Inside a toy drone a lithium pouch cell, 33 x 25 x 8.5 mm, lies 0.8 mm below a plastic roof, and above that roof is the solder side of the control board. The roof has two openings, each 9 mm along the cell and 21 mm across it, centred 11.5 mm behind and 6.5 mm ahead of the cell's middle, and a 4 mm hole between them. The cell's long edges are rounded to 1.5 mm. Keep solder points and loose bits of metal from the pouch, and leave it room to swell. The cell is changed by the customer, so the protection must come and go with it. 200,000 craft are built a year.

Only a thin, tough film fits here, because every tenth of a millimetre is taken from the cell's room to swell. Self-adhesive PET, 0.1 mm thick, leaves 0.7 mm. It insulates, resists a sharp solder point and is die cut from the roll. Stuck to the cell, it leaves the bay with it.

Its width of 22 mm is that of the pouch's flat face between the rounded edges, so no edge is bent over a curve where it could peel. At 33 mm long it runs the whole length of the cell. The corners have a 1 mm radius against lifting.

Across the cell it covers both openings, and it covers the hole between them. Lengthwise the rear opening sets the size. A film that stopped 1 mm short of each end of the cell would leave 0.5 mm of bare pouch under it, and 0.9 mm when the cell has slid forward by its 0.4 mm of play, and loose metal can fall there. At the cell's full length the film reaches 0.5 mm past the rear opening, and still 0.1 mm with the cell forward. That is little to spare, so it is stuck on against a stop, flush with the cell's rear end. At the front it reaches 5.5 mm past the other opening, and 5.1 mm with the cell back.

The part in OpenSCAD (millimetres):

```openscad
// Insulator.

$fn = 96;

film = [33, 22, 0.1];   // as long as the cell, to reach past the roof's rear opening
die_cut_r = 1;

// self-adhesive, on the face that the cell turns to the board
linear_extrude(film[2])
    offset(r = die_cut_r)
        square([film[0] - 2 * die_cut_r, film[1] - 2 * die_cut_r], center = true);
```
